Design the small gear that passes a track motor's torque to the axle of a tracked robot. It sits on a 15 mm motor shaft with a 5 mm key and meshes with a 44-tooth gear of module 2.5, 20 degrees, at 82.5 mm between centres; the axle must turn at half the motor shaft's speed. From the motor plate's outer face, the mating teeth lie at 6 to 16 mm, the shaft ends at 30, and a wall stands at 36. Screw heads under the gear rise 3 mm from the plate. Torque is 15 N m in normal work and 30 N m at peak, at up to 144 rpm, in open-gear grease. We need 120 a year.

Half speed against 44 teeth means 22 teeth, with a pitch circle of 55 mm. At 30 N m the tooth force is 30 / 0.0275 = 1,090 N. Over the mating 10 mm that bends a tooth at 1,090 / (10 × 2.5 × 0.33) = 132 MPa, which 42CrMo4 bears without hardening.

The blank is turned, its teeth are hobbed and its keyway is broached. The teeth are 12 mm wide, 1 mm more than the mate on each side, so a small error in axial position costs no contact.

A boss of 28 mm diameter and 10 mm length holds an M5 set screw, clear of the teeth where a key can reach it. Set 5 mm from the plate, the pinion clears the screw heads and ends at 27, still on the shaft. Eight 6.5 mm holes between boss and tooth roots take out mass.

CAD program (FreeCAD, mm):

```python
"""Track pinion. z runs along the motor shaft toward the wall; z = 0 is the toothed end, 5 mm from the motor plate's outer face."""

import FreeCAD as App
import Part
from FreeCAD import Vector
from math import acos, cos, degrees, pi, radians, sin, tan

Y = Vector(0, 1, 0)


def polar(r, angle):
    return Vector(r * cos(radians(angle)), r * sin(radians(angle)), 0)


def ring(d, count, start=0):
    return [polar(d / 2, start + 360 * k / count) for k in range(count)]


MODULE = 2.5
PINION_TEETH = 22
BACKLASH = 0.1
TRACK_GEAR_W = 10
PINION_HUB = 10
MOTOR_SHAFT = 15
MOTOR_KEY = 5


def seat(d, depth):
    """A bore that fits, with its lead-in."""
    return [Part.makeCylinder(d / 2, depth), Part.makeCone((d + 1) / 2, d / 2, 0.5)]


def gear_outline(teeth):
    """Involute teeth of 20 degrees, the first on the x axis."""
    pitch_r, involute = MODULE * teeth / 2, lambda a: tan(a) - a
    base, root, tip = pitch_r * cos(radians(20)), pitch_r - 1.25 * MODULE, pitch_r + MODULE
    half = lambda r: degrees((pi * MODULE / 2 - BACKLASH) / 2 / pitch_r + involute(radians(20)) - involute(acos(min(base / r, 1))))
    radii = [max(base, root), (max(base, root) + pitch_r) / 2, pitch_r, pitch_r + MODULE / 2, tip]
    step = 360 / teeth
    edges = []
    for k in range(teeth):
        middle = k * step
        rise = [polar(r, middle - half(r)) for r in radii]
        fall = [polar(r, middle + half(r)) for r in reversed(radii)]
        if root < base:
            edges.append(Part.LineSegment(polar(root, middle - half(root)), rise[0]).toShape())
        edges.append(Part.Arc(*rise[:3]).toShape())
        edges.append(Part.Arc(*rise[2:]).toShape())
        edges.append(Part.LineSegment(rise[-1], fall[0]).toShape())
        edges.append(Part.Arc(*fall[:3]).toShape())
        edges.append(Part.Arc(*fall[2:]).toShape())
        if root < base:
            edges.append(Part.LineSegment(fall[-1], polar(root, middle + half(root))).toShape())
        edges.append(Part.LineSegment(polar(root, middle + half(root)), polar(root, middle + step - half(root))).toShape())
    return Part.Face(Part.Wire(edges))


def pinion_holes(height):
    key = Part.makeBox(MOTOR_SHAFT / 2 + 2.3, MOTOR_KEY, height, Vector(0, -MOTOR_KEY / 2, 0))  # DIN 6885
    return [key] + [Part.makeCylinder(6.5 / 2, height, p) for p in ring(37.5, 8)]


def make_track_pinion():
    width = TRACK_GEAR_W + 2
    height = width + PINION_HUB
    p = gear_outline(PINION_TEETH).extrude(Vector(0, 0, width))
    p = p.fuse(Part.makeCylinder(28 / 2, PINION_HUB, Vector(0, 0, width))).removeSplitter()
    set_screw = Part.makeCylinder(5 / 2, 20, Vector(0, 0, width + PINION_HUB / 2), Y)
    for tool in seat(MOTOR_SHAFT, height) + pinion_holes(height) + [set_screw]:
        p = p.cut(tool)
    return p.removeSplitter()


result = make_track_pinion()
Part.show(result)
```
